The sheet guard of a feeder drive is a split band, 0.8 mm thick, 137 mm high and 144.6 mm in inside radius, whose two ends stand 5.6 mm apart. A rim on the base lines them up at the bottom, but at the top a part is needed, 300 a year, that stops either end from stepping in or out, while the seam widens by 2.5 mm as the band is drawn on to its rim and opens fully when the guard comes off. Measured down from the band's top edge, there are 12 mm of free height before a clamp's housing; nothing may stand above that edge, and inside the band vibrating bosses reach out to a radius of 135 mm.

One end of the band must slide and still be held from both sides, so this is a fork with a raised finger. It is laser cut and bent from 0.8 mm DC01, the band's own gauge, and spot welded behind one end.

- **Two flats:** tail and fork are each 15.1 mm long with a 6° bend between them, so both follow the band. Over that length the band bulges only 15.1² / (8 × 144.6) = 0.2 mm.
- **Slot:** two prongs run behind the free end. A finger 4.5 mm wide, cut out between them and lifted 2 mm, runs in front. That leaves 2 − 0.8 = 1.2 mm for 0.8 mm of sheet and its 0.2 mm bulge.
- **Reach:** the finger laps the free end by 8.2 mm, and by 5.7 mm once the seam has widened.
- **Height:** 10 mm fits above the clamp's housing.

CAD program (FreeCAD, mm):

```python
"""Seam tongue. A fork, welded behind one end of the cover. The other end slides between its prongs and its raised finger, which keep it in line.
x runs along the band from the tongue's 6 degree bend, y up from the tongue's lower edge to the band's top edge at y = 10, and z outward from the band's inner face."""

import math
import FreeCAD as App
import Part
from FreeCAD import Vector

PAST = 2
SPIGOT_R = 145
COVER_T = 0.8
COVER_GRIP = 0.4  # rolled this much tighter than the spigot
COVER_R = SPIGOT_R - COVER_GRIP + COVER_T
TONGUE_KNEE, TONGUE_BEND = -1, 6  # degrees
TONGUE_H, TONGUE_BEND_R, TONGUE_SLIT = 10, 0.5, 0.8
FINGER_Y, FINGER_H, FINGER_ROOT, FINGER_TIP, FINGER_RISE, FINGER_SLOPE = 3.5, 4.5, 2.5, 13.5, 2, 60


def sin(angle):
    return math.sin(math.radians(angle))


def cos(angle):
    return math.cos(math.radians(angle))


def tan(angle):
    return math.tan(math.radians(angle))


def polar(radius, angle):
    return (radius * cos(angle), radius * sin(angle))


TONGUE_ENDS = [polar(COVER_R - COVER_T, angle) for angle in (TONGUE_KNEE, TONGUE_KNEE + TONGUE_BEND)]
TONGUE_L = math.dist(*TONGUE_ENDS)


def bent_strip(*corners):
    """The section of a strip of the cover's sheet, bent at the corners of its middle line."""
    points = [Vector(x, 0, z) for x, z in corners]
    normals = [(b - a).cross(Vector(0, 1, 0)).normalize() for a, b in zip(points, points[1:])]
    edges = []
    for side in (-COVER_T / 2, COVER_T / 2):
        start = points[0] + normals[0] * side
        for corner, before, after in zip(points[1:-1], normals, normals[1:]):
            half = (before + after).normalize()
            radius = TONGUE_BEND_R + COVER_T / 2
            if before.cross(after).y > 0:  # bends down
                radius = -radius
            centre = corner + half * (radius / half.dot(before))
            arc = [centre + normal * (side - radius) for normal in (before, half, after)]
            edges += [Part.LineSegment(start, arc[0]).toShape(), Part.Arc(*arc).toShape()]
            start = arc[2]
        edges.append(Part.LineSegment(start, points[-1] + normals[-1] * side).toShape())
    for point, normal in ((points[0], normals[0]), (points[-1], normals[-1])):
        across = normal * (COVER_T / 2)
        edges.append(Part.LineSegment(point - across, point + across).toShape())
    return Part.Face(Part.Wire(Part.sortEdges(edges)[0]))


middle, tail = -COVER_T / 2, polar(TONGUE_L, 180 + TONGUE_BEND)
ankle = FINGER_ROOT + (TONGUE_BEND_R + COVER_T / 2) * tan(FINGER_SLOPE / 2)
plate = bent_strip((tail[0], tail[1] + middle), (0, middle), (TONGUE_L, middle))
finger = bent_strip((FINGER_ROOT / 2, middle), (ankle, middle), (ankle + FINGER_RISE / tan(FINGER_SLOPE), middle + FINGER_RISE),
                    (FINGER_TIP, middle + FINGER_RISE))

tongue = plate.extrude(Vector(0, TONGUE_H, 0))
tongue = tongue.cut(Part.makeBox(TONGUE_L, FINGER_H + 2 * TONGUE_SLIT, 2 * PAST,
                                 Vector(FINGER_ROOT - TONGUE_SLIT, FINGER_Y - TONGUE_SLIT, -PAST)))
tongue = tongue.fuse(finger.translated(Vector(0, FINGER_Y, 0)).extrude(Vector(0, FINGER_H, 0)))

result = tongue.removeSplitter()
Part.show(result)
```
